- Carries the rubber sleeve that grips a pipette, and is unscrewed by hand for cleaning.
- Datum: the flat underside of the collar it screws into, 40 mm in diameter.
- Collar thread: internal, 36 mm × 1.5 mm pitch, two starts, 4.8 mm deep above the datum.
- Sleeve: its lower end is 53 mm below the datum and 17 mm in diameter; the outside widens by 0.05 mm per mm upward. It is loaded from above and must not fall through.
- Filter disc on top of the sleeve: 29 mm in diameter, from 1.6 mm below to 2.4 mm above the datum.
- Pipette tops up to 8 mm in diameter enter from below.
- Load: 20 N along the axis, either way.
- Autoclaved at 121 °C for 20 minutes, often; handled with wet gloves.
- Yearly need: 20,000.

Steam at 121 °C rules out ABS, so the cone is moulded in polypropylene. The bore follows the sleeve's taper, which also lets the core out.

A 2 mm thick lip at the tip leaves a 10 mm opening: wide enough for the pipette, too narrow for the 17 mm sleeve. A 20 N pull shears the lip's root with only 20/(π × 17 × 2) = 0.19 MPa.

Walls round the sleeve are about 1.9 mm. Above it the cone flares to a 31.4 mm bore, 1.2 mm clear of the filter all round.

The thread is 4.5 mm long, so it stops short of the collar's ceiling and the shoulder lands first. With a 3 mm lead the cone closes in 1.5 turns.

Twelve dimples, about 0.85 mm deep, give wet gloves a hold. They lie on the flare, facing the tip, so the cavity can leave that way.

The model, in build123d:

```python
"""Nose cone, tip down. The brief's datum, the collar's underside, lies at z = -10; the holder is the rubber sleeve."""

from build123d import *

COLLAR_Z = -10
THREAD_D = 36
THREAD_L = 4.5
TIP_Z, DIMPLES = -65, 12
HOLDER_Z, HOLDER_R, HOLDER_TAPER = TIP_Z + 2, 8.5, 0.025


def seat_r(z):
    """The cone's bore, in which the holder lies."""
    return HOLDER_R + HOLDER_TAPER * (z - HOLDER_Z)


top_z = COLLAR_Z + THREAD_L
outline = [(5.1, TIP_Z, 0.5), (10.4, TIP_Z, 1.5), (11.4, -20.7, 9), (18.5, -12.8, 5), (19.65, COLLAR_Z - 0.7, 1), (19.7, COLLAR_Z, 0),
           (THREAD_D / 2, COLLAR_Z, 0), (THREAD_D / 2, top_z, 0), (15.9, top_z, 0), (15.7, -12.3, 2), (seat_r(-19.4), -19.4, 10), (HOLDER_R, HOLDER_Z, 0.4), (5, HOLDER_Z, 0)]
with BuildPart() as cone:
    with BuildSketch(Plane.XZ) as section:
        Polygon(*[p[:2] for p in outline], align=None)
        for r, z, corner in outline:
            if corner:
                fillet(section.vertices().sort_by_distance((r, z, 0))[0], corner)
    revolve()
    with BuildSketch(Plane.XZ, mode=Mode.PRIVATE) as lens:
        Ellipse(5.2, 2.2)
        split(bisect_by=Plane.XZ)
    dimple = Pos(16, 0, -17.6) * Rot(0, -48, 0) * Solid.revolve(lens.sketch.face(), 360, Axis.X)
    add([Rot(0, 0, 360 * (k + 0.5) / DIMPLES) * dimple for k in range(DIMPLES)], mode=Mode.SUBTRACT)

result = cone.part
```
